- A drag chain for cables lies on its side and slides in the trough of a floor track. This part is the surface under it, for one middle module of the track.
- The module is 2,520 mm long, with 460 mm between its side beams.
- Cross ties, 100 mm wide, support it. Their centres are 135, 885, 1,635 and 2,385 mm from the module's left end.
- In each tie, measured from the track's centre line: countersunk M12 anchors at ±150 mm and M16 levelling screws at ±212 mm. All must be reachable from above with the floor in place.
- Load: two runs of filled chain, 5 kg/m each. Nobody walks here.
- 24 a year. Powder falls on it.

The chain needs a surface with few joints, so the floor is one laser-cut sheet for the whole module, 2,520 x 450 mm. That leaves 5 mm to each side beam.

Between ties it spans 650 mm. Chain and sheet weigh about 200 N/m together, so the bending moment is 200 x 0.65² / 8 = 11 N m. In 3.04 mm S235 that is about 15 MPa, so no folded edges or ribs are needed.

The track is levelled after the floor is welded to the ties. Eight 30 mm holes therefore clear the heads of the anchors, and eight 18 mm holes let a key reach the levelling screws. The outer holes leave only 4 mm to the sheet's edge, which is acceptable because a tie lies under each one.

The model, in build123d:

```python
"""Chain floor."""

from build123d import *

SHEET = 3.04
CUT = Mode.SUBTRACT
UP = Location()


def grid(xs, ys, z=0.0, way=UP):
    return [Pos(x, y, z) * way for x in xs for y in ys]


def pair(half):
    return (-half, half)


def within(frames, places):
    """The places, in each of the frames."""
    return [frame * place for frame in (frames if isinstance(frames, list) else [frames]) for place in places]


MODULE, MODULES = 2750, 4  # length and number of the sections of the machine bed beside the track; the track's own module is BEAM_L long
BED_L = MODULE * MODULES
TRACK_START = 920
GAUGE = 560
TRACK_MODULES = 4  # welded ladders, each milled in one setting after welding and levelled on its own jack screws
BEAM_W = 100
BEAM_L = (BED_L - TRACK_START) / TRACK_MODULES
TRACK_INSIDE = GAUGE - BEAM_W
TIE_PITCH = 750
TIE_XS = [BEAM_L / 2 + (k - 1.5) * TIE_PITCH for k in range(4)]  # in each module
TIE_HOLES, TIE_JACKS = grid([0], pair(150)), grid([0], pair(212))


def block(x0, x1, y0, y1, z0, z1, mode=Mode.ADD, at=UP):
    with Locations(at * Pos((x0 + x1) / 2, (y0 + y1) / 2, (z0 + z1) / 2)):
        Box(abs(x1 - x0), abs(y1 - y0), abs(z1 - z0), mode=mode)


def rounds(stack, mode=Mode.ADD, at=UP, play=0.0):
    """Cylinders (diameter, from z, to z) on one axis."""
    for d, z0, z1 in stack:
        with Locations(*within(at, [Pos(0, 0, (z0 + z1) / 2)])):
            Cylinder(d / 2 + play, abs(z1 - z0) + 2 * play, mode=mode)


def drill(places, d, depth, rise=0.0):
    rounds([(d, -depth, rise)], CUT, places)


start = 0

with BuildPart() as floor:
    block(start, BEAM_L, 5 - TRACK_INSIDE / 2, TRACK_INSIDE / 2 - 5, 0, SHEET)
    drill(within(grid(TIE_XS, [0]), TIE_HOLES), 30, 0, SHEET)  # over the anchors
    drill(within(grid(TIE_XS, [0]), TIE_JACKS), 18, 0, SHEET)

result = floor.part
```
